Inside a drone's left wing, the last long bay before the tip needs something that backs both thin plastic skins, so that they don't buckle, and spaces the ribs.

The bay is 297 mm long between rib faces. Measure from the axis of the spar, a 20 mm tube that runs right through. A web closes the bay 88.5 behind that axis. The leading edge lies about 111 ahead of it at the inner end and 57 at the outer end. Two thin lamp wires pass through rib slots that lie 15 to 41 behind the axis and reach 4 above it. The part is slipped over spar and wires from above, before the skins go on.

The upper skin is the one pressed lengthwise by lift and heat, so it has first claim on support. Air load is about 0.75 kPa. Lightness counts. 150 a year, -40 to 60 °C.

Rigid foam is light enough to fill the whole bay, and a router cuts it to the skins' inside with a 0.2 glue line. It is 296.8 long, so it sets the distance between the ribs.

Every opening is cut from below. That lets the core drop over spar and wires, and leaves an unbroken upper face to bond to the skin that is pressed most. The spar's groove is 20.2 wide with a rounded crown, and about 3 of foam stays over it at the outer end, where the wing is thinnest. Behind it a 28 wide channel takes the wires.

Ahead of the spar one flute, 26.7 wide, saves weight. It leaves a 4 mm web beside the spar's groove, at least 3.6 of roof, and a solid nose about 15 deep at the outer end, where knocks land. The foam between the wire channel and the web is left solid.

The part in build123d (millimetres):

```python
"""Left outer core. x = 0 is the wing's root, and the tip lies toward -x; y points forward and z up. The spar's axis is at y = -45, z = 5.3."""

import functools
import math
from build123d import *

NOSE = 492
WING_TE = -206
SKIN_WALL = 0.7
TAIL_WALL = 0.73
BLUNT = 0.8  # each skin's thickness at a trailing edge
WING = [(0, 86, WING_TE, 0), (230, 86, WING_TE, 0), (460, 84, WING_TE, 0), (650, 77, WING_TE, 0), (840, 63, WING_TE, 0), (1010, 37, WING_TE, 0),
        (1155, -3, WING_TE, 0), (1250, -48, -207, 5), (1330, -101, -210, 17), (1378, -143, -212, 29), (1401, -178, -212, 36)]
PANEL = 1155  # the formed skins end here, and the upturned tip is bonded on
WING_UP, WING_DOWN = 0.088, 0.035  # depth of the section above and below its chord, as shares of the chord
AILERON = (515, 1108, -146)  # from, to, y of the hinge
TAIL_ROOT, TAIL_TE, TAIL_DEPTH = 42.5, -939, 0.061
TAIL = [(TAIL_ROOT, -733, TAIL_TE, 1), (170, -754, TAIL_TE, 1), (300, -775, TAIL_TE, 1), (420, -795, TAIL_TE, 1), (465, -806, TAIL_TE, 1),
        (500, -828, TAIL_TE, 1), (519, -849, TAIL_TE, 0.75), (528, -874, TAIL_TE, 0.2)]
TAIL_PANEL = 500  # the formed skins end here, and the rounded tip is bonded on
END_GAP = 2  # at each end of a control surface, which is held at its middle and grows 1 each way at 60 C
RUDDER = (80, TAIL_PANEL - END_GAP, -893)  # from, to, y of the hinge
PLY, THICK_PLY = 3, 4  # birch, varnished
PLAY = 0.1  # on each side of a slot or a glued edge
SLEEVE_D = 28
SPAR_Z = 7.6
WING_SPAR = (20, 18, -45, 5.3)  # across, bore, y, z
TAIL_SPAR = (12, 10, -800, 0)
SOCKET_LENGTH = 295
YOKE_T = 6
HINGE_ROD = 3
ROD_PLAY = 0.3
SURFACES = {"aileron": (*AILERON, 3.4, 8, WING_TE), "ruddervator": (*RUDDER, 0, 5.7, TAIL_TE)}  # from, to, hinge y, hinge z, nose radius, trailing edge
TRAY = (-26, 32)
WING_RIBS = {"socket": 1 + SOCKET_LENGTH - PLY / 2, "aileron": AILERON[0] - END_GAP - PLY / 2, "middle": sum(AILERON[:2]) / 2, "outer": AILERON[1] + END_GAP + PLY / 2, "tip": PANEL - PLY / 2}
TAIL_RIBS = {"root": TAIL_ROOT + THICK_PLY / 2, "hinge": RUDDER[0] - END_GAP - PLY / 2, "middle": sum(RUDDER[:2]) / 2, "tip": TAIL_PANEL - PLY / 2}
WING_RIBS["servo"], TAIL_RIBS["servo"] = (x + PLY + TRAY[1] - TRAY[0] + 2 * PLAY for x in (WING_RIBS["aileron"], TAIL_RIBS["hinge"]))
YOKE_X = (THICK_PLY + PLAY + YOKE_T / 2, WING_RIBS["socket"] - PLY / 2 - PLAY - YOKE_T / 2)
CORE_BOND, CORE_REAR, LEAD_GROOVE = 0.2, -182, (-90, -62, 14)  # glue line of the foam cores; rear edge of the inner ones; the leads' way in them: from y, to y, top
FLUTE, FLUTE_WEB, FLUTE_ROOF, CORE_NOSE = 24, 4, 3, 16
SERVO_ROOMS = {"aileron": [(-131, -50, 10.5)], "ruddervator": [(-864, -798, 6.4), (-882, -850, 3.6)]}  # under that roof, for a servo and the loop of its lead: from y, to y, top


def fair(rows, at):
    """The row whose first value is at, on curves through the rows that never overshoot them."""
    rows = sorted(rows)
    k = min(max(sum(r[0] <= at for r in rows) - 1, 0), len(rows) - 2)
    rate = lambda i, c: (rows[i + 1][c] - rows[i][c]) / (rows[i + 1][0] - rows[i][0])

    def slope(i, c):
        p, q = rate(max(i - 1, 0), c), rate(min(i, len(rows) - 2), c)
        return 2 * p * q / (p + q) if p * q > 0 else 0

    h = rows[k + 1][0] - rows[k][0]
    t = (at - rows[k][0]) / h
    return [(1 + 2 * t) * (1 - t) ** 2 * rows[k][c] + t * (1 - t) ** 2 * h * slope(k, c) + t * t * (3 - 2 * t) * rows[k + 1][c] + t * t * (t - 1) * h * slope(k + 1, c) for c in range(1, len(rows[0]))]


def spaced(u):
    """0 to 1, in the finest steps at the leading edge, where a section turns fastest."""
    return (1 - math.cos(2.8 * u)) / (1 - math.cos(2.8))


def halve(inside, low, high):
    """The place between low and high where inside() stops being true."""
    for _ in range(30):
        middle = (low + high) / 2
        low, high = (middle, high) if inside(middle) else (low, middle)
    return low


def aerofoil(t):
    """The NACA four-digit thickness at the share t of the chord, 1 at its deepest."""
    t = min(max(t, 0), 1)
    return max(10 * (0.2969 * t**0.5 - 0.126 * t - 0.3516 * t**2 + 0.2843 * t**3 - 0.1036 * t**4), 0)


def wing_depth(t, side):
    """The cambered wing section above (1) or below (-1) its chord, as a share of the chord."""
    return aerofoil(t) * (WING_UP if side > 0 else WING_DOWN * (1 + (1 - min(max(t, 0), 1)) ** 8))


def wing_point(x, u, side):
    front, rear, rise = fair(WING, x)
    t = spaced(u)
    return Vector(x, front + (rear - front) * t, rise + side * ((front - rear) * wing_depth(t, side) + BLUNT * t))


def tail_point(x, u, side):
    front, rear, full = fair(TAIL, x)
    t = spaced(u)
    return Vector(x, front + (rear - front) * t, side * ((front - rear) * full * TAIL_DEPTH * aerofoil(t) + BLUNT * t))


def skin_row(point, s, side, inward, count=24, skirt=2):
    """Points of the section s, inward from the outside of a skin. Skirt more points at each end run on past the rim, as the sheet does on its tool."""

    def at(s, k):
        end = min(max(k, 0), count)
        rim = point(s, end / count, side)
        return rim + (rim - point(s, abs(end - 1) / count, side)) * abs(k - end) if k != end else rim

    return [at(s, k) - (at(s, k + 0.5) - at(s, k - 0.5)).cross(at(s + 0.001, k) - at(s - 0.001, k)).normalized() * side * inward for k in range(-skirt, count + skirt + 1)]


def curve(points):
    return Edge.make_spline(points, parameters=list(range(len(points))))


def squared(row, axis, value):
    """A row laid flat into the plane where x (0), y (1) or z (2) has that value."""
    return [Vector(*(value if k == axis else v for k, v in enumerate(p))) for p in row]


def between(start, end, count):
    return [start + (end - start) * k / count for k in range(count + 1)]


def sliced(shape, axis, *limits):
    """What lies between two limits along x (0), y (1) or z (2)."""
    size, corner = zip(*((max(limits) - min(limits), min(limits)) if k == axis else (4000, -2000) for k in range(3)))
    return (shape & Solid.make_box(*size, Plane(corner))).solid()


def whole_section(point, x, inward=0.0, end=1.0):
    """The closed section of a wing or tail at x, inward from its outside, as far back as the share end of its points."""
    upper, lower = (squared(skin_row(lambda s, u, side: point(s, u * end, side), x + inward, side, inward, 14, 0), 0, x) for side in (1, -1))
    return upper[:0:-1] + [(upper[0] + lower[0]) / 2] + lower[1:]


def chord_share(point, x, y):
    return halve(lambda u: point(x, u, 1).Y > y, 0, 1)


def panel_wall(point):
    return SKIN_WALL if point is wing_point else TAIL_WALL


def cove(surface):
    """y of the skins' edge ahead of a control surface, and of the web behind which its nose turns."""
    _, _, y, _, r, _ = SURFACES[surface]
    return y + 0.7 * r, y + r + 1.5 + PLY / 2


def bay(ribs, inner, outer):
    return ribs[inner] + PLY / 2 + PLAY, ribs[outer] - PLY / 2 - PLAY


def groove(d, y, z):
    return y - d / 2 - PLAY, y + d / 2 + PLAY, z + d / 2 + PLAY


WING_WEB_FRONT, TAIL_WEB_FRONT = (cove(surface)[1] + PLY / 2 + PLAY for surface in SURFACES)
WING_GROOVES = [groove(WING_SPAR[0], *WING_SPAR[2:]), LEAD_GROOVE]
ROD_GROOVE = (AILERON[2] - 8.1, AILERON[2] + 8.1, SURFACES["aileron"][3] + HINGE_ROD / 2 + ROD_PLAY)  # its round crown guides the hinge rod
TAIL_SPAR_GROOVE = groove(TAIL_SPAR[0], *TAIL_SPAR[2:])
CORES = {  # section, from x, to x, rear edge, and the grooves in the underside
    "root": (wing_point, YOKE_X[0] + YOKE_T / 2 + PLAY, YOKE_X[1] - YOKE_T / 2 - PLAY, CORE_REAR, [*WING_GROOVES, ROD_GROOVE, groove(SLEEVE_D, 0, SPAR_Z)]),
    "inner": (wing_point, *bay(WING_RIBS, "socket", "aileron"), CORE_REAR, [*WING_GROOVES, ROD_GROOVE]),
    "servo": (wing_point, *bay(WING_RIBS, "aileron", "servo"), WING_WEB_FRONT, [*WING_GROOVES, *SERVO_ROOMS["aileron"]]),
    "middle": (wing_point, *bay(WING_RIBS, "servo", "middle"), WING_WEB_FRONT, WING_GROOVES),
    "outer": (wing_point, *bay(WING_RIBS, "middle", "outer"), WING_WEB_FRONT, WING_GROOVES),
    "tail servo": (tail_point, *bay(TAIL_RIBS, "hinge", "servo"), TAIL_WEB_FRONT, [TAIL_SPAR_GROOVE, *SERVO_ROOMS["ruddervator"]]),
    "inner tail": (tail_point, *bay(TAIL_RIBS, "servo", "middle"), TAIL_WEB_FRONT, [TAIL_SPAR_GROOVE]),
    "outer tail": (tail_point, *bay(TAIL_RIBS, "middle", "tip"), TAIL_WEB_FRONT, []),
}
GROOVE_R = {wing_point: 8, tail_point: 5}


def core_grooves(name):
    """Its grooves, and flutes over the width that they leave."""
    point, start, end, rear, grooves = CORES[name]
    r, flutes = GROOVE_R[point], []
    starts, ends = sorted(y0 for y0, _, _ in grooves), sorted(y1 for _, y1, _ in grooves)
    for low, high in zip([rear, *ends], [*starts, point(end, 0, 1).Y - CORE_NOSE + FLUTE_WEB]):
        places = between(low, high - FLUTE_WEB, max(math.ceil((high - low - FLUTE_WEB) / (FLUTE + FLUTE_WEB) - 0.1), 1))
        flutes += [(a + FLUTE_WEB, b) for a, b in zip(places, places[1:]) if b - a - FLUTE_WEB > 2 * r]
    roof = lambda y: point(end, chord_share(point, end, y), 1).Z - panel_wall(point) - CORE_BOND - FLUTE_ROOF
    return grooves + [(y0, y1, round(min(roof(y0 + r / 2), roof(y1 - r / 2)), 1)) for y0, y1 in flutes]


def core_blank(name):
    """The inside of the skins, a little beyond the core's ends and its rear edge."""
    point, start, end, rear, _ = CORES[name]
    share = max(chord_share(point, x, rear - 8) for x in (start, end))
    rows = [whole_section(point, x, panel_wall(point) + CORE_BOND, share) for x in between(start - 2, end + 2, 8)]
    return Solid.make_loft([Wire([curve(row), Edge.make_line(row[-1], row[0])]) for row in rows])


@functools.cache
def core(name):
    point, start, end, rear, _ = CORES[name]
    with BuildPart() as part:
        add(sliced(sliced(core_blank(name), 0, start, end), 1, rear, NOSE))
        for y0, y1, top in core_grooves(name):
            extrude(Plane.YZ * window(y0, -40, y1, top, GROOVE_R[point]), amount=PANEL, dir=(1, 0, 0), mode=Mode.SUBTRACT)
    return part.part


def window(x0, y0, x1, y1, r=10):
    face = Pos((x0 + x1) / 2, (y0 + y1) / 2) * Face.make_rect(abs(x1 - x0), abs(y1 - y0))
    return face.fillet_2d(r, face.vertices()) if r else face


shape = core("outer")

with BuildPart() as part:
    add(shape)
    mirror(about=Plane.YZ, mode=Mode.REPLACE)

result = part.part
```
